A pawl on a tug's left flank stops a cart from running on. This part carries the pawl on the 4 mm side wall.

Datum: the pawl's pivot, y to the rear, z up. The wall's outer face is free from y -48 to 97. It is flat up to z 14, where it bends inward to its top edge at z 22. The pivot is a 16 mm shoulder screw with an M12 end through the wall. The pawl runs 19 mm outside the wall. It carries an 8 mm dowel at radius 30, 14 degrees above the rearward horizontal when upright. It folds back 50 degrees and must stop there. Forward, rubber buffers stop it and give up to 6 degrees. Their steel block is welded on at about y 40 to 53, z -125 to -76.

A return spring of 1.6 wire round the pivot needs an anchor at y -22, z 0.

The cart pushes forward at z 90: 450 N steady, 3.2 kN in a blow. The buffers then push back with 2.9 kN at z -98. 120 a year, indoors.

In a blow the pivot takes both forces, 3.2 + 2.9 = 6.1 kN. In the 4 mm wall alone that would press on the 16 mm shoulder with 95 MPa. A 10 mm plate brings it down to 38 MPa and leaves 9 mm to the pawl for the spring. That is the mean: the forces act about 22 mm outside the plate's middle and tilt the pivot with 6.1 x 22 = 134 N m. If the hole took this alone, it would add 6 x 134,000 / (16 x 10²) = 503 MPa at the edge, 540 in all, and S355 yields at 355. With its edges yielding a little the hole can carry 140 N m, so it holds, but barely. The M12 nut must therefore be tight, so that the shoulder, clamped against the wall, takes a share. I cut it from S355 by laser and ream the pivot hole.

The plate is 100 by 145, which reaches from the wall's top edge down past the buffers. Pivot and buffer block sit on the same plate, so the buffers' 2.9 kN close within it, and the wall takes the remaining 3.2 kN. Four countersunk M6 screws hold it and leave the gap to the pawl free.

An arc slot 8.5 wide guides the dowel. Its lower end stops the pawl at 50 degrees. Its upper end lies 8 degrees beyond upright, so the buffers can give their 6 degrees before the dowel touches. A 3 mm hole takes the spring's tail; it is drilled, as it is too small for the laser in 10 mm steel.

The part in build123d (millimetres):

```python
"""Left pawl plate.

Drawn where it stands on the vehicle: x outward from the wall's outer face, y to the rear from the nose's tip, z up from the ground.
The brief's datum, the pawl's pivot, is at y 268, z 258.
"""

import math
from build123d import *

TOP = 280  # top of the chassis
PAWL_AT = (268, 258)
PAWL_SWING = 50
PAWL_PIVOT_D = 16
PAWL_STOP_R, PAWL_STOP_ANGLE, PAWL_STOP_D = 30, 14, 8  # dowel and arc slot, which stop it folded back
BUFFER_GIVE = 8
PAWL_PLATE = (229, 329, 135, 10)  # front, rear, bottom, thickness
PAWL_SPRING_TAIL = (-22, 0)
PAWL_SPRING_HOLE = 3
PAWL_PLATE_SCREWS = ((240, 148), (288, 148), (240, 215), (314, 215))
CLEAR = {3: 3.4, 4: 4.5, 5: 5.5, 6: 6.6, 8: 9, 10: 11, 12: 13.5}  # clearance holes
SINK = {4: 9, 5: 11.2, 6: 13.5}  # countersinks for ISO 10642


def at(origin, z=(0, 0, 1), x=None):
    """A place whose z axis points that way."""
    return Location(Plane(origin, x_dir=x or ((0, 1, 0) if abs(Vector(z).X) > 0.9 else (1, 0, 0)), z_dir=z))


def outline(points, radius=0):
    """A closed polygon with rounded corners; a third number is that corner's own radius."""
    with BuildSketch(mode=Mode.PRIVATE) as sketch:
        flat = [p[:2] for p in points]
        turning = sum(a[0] * b[1] - b[0] * a[1] for a, b in zip(flat, flat[1:] + flat[:1]))
        Polygon(*(flat if turning > 0 else flat[::-1]), align=None)
        for p in points:
            if r := p[2] if len(p) > 2 else radius:
                fillet(sketch.vertices().sort_by_distance((*p[:2], 0))[0], r)
    return sketch.sketch


def sunk(d, start, way, depth):
    """A countersunk clearance hole."""
    return at(start, way) * turned([(0, 0), (SINK[d], 0), (CLEAR[d], (SINK[d] - CLEAR[d]) / 2), (CLEAR[d], depth), (0, depth)]).solid()


def turned(profile):
    """A solid about z from its profile of (diameter, z)."""
    with BuildPart(mode=Mode.PRIVATE) as part:
        with BuildSketch(Plane.XZ):
            add(outline([(p[0] / 2, *p[1:]) for p in profile]))
        revolve(axis=Axis.Z)
    return part.part


(y0, y1, z0, t), play = PAWL_PLATE, 0.25
spare = math.degrees(play / PAWL_STOP_R)  # the slot's lower end stops the dowel
track = CenterArc(PAWL_AT, PAWL_STOP_R, PAWL_STOP_ANGLE + BUFFER_GIVE, spare - BUFFER_GIVE - PAWL_SWING)
with BuildPart() as plate:
    with BuildSketch(Plane.YZ):
        add(outline([(y0, z0), (y1, z0), (y1, TOP), (y0, TOP)], 3))
        with Locations(PAWL_AT):
            Circle(PAWL_PIVOT_D / 2, mode=Mode.SUBTRACT)  # the pivot's shoulder bears in it
            with Locations(PAWL_SPRING_TAIL):
                Circle(PAWL_SPRING_HOLE / 2, mode=Mode.SUBTRACT)
        SlotArc(track, PAWL_STOP_D + 2 * play, mode=Mode.SUBTRACT)
    extrude(amount=t)
    add([sunk(6, (t, y, z), (-1, 0, 0), t) for y, z in PAWL_PLATE_SCREWS], mode=Mode.SUBTRACT)

result = plate.part
```
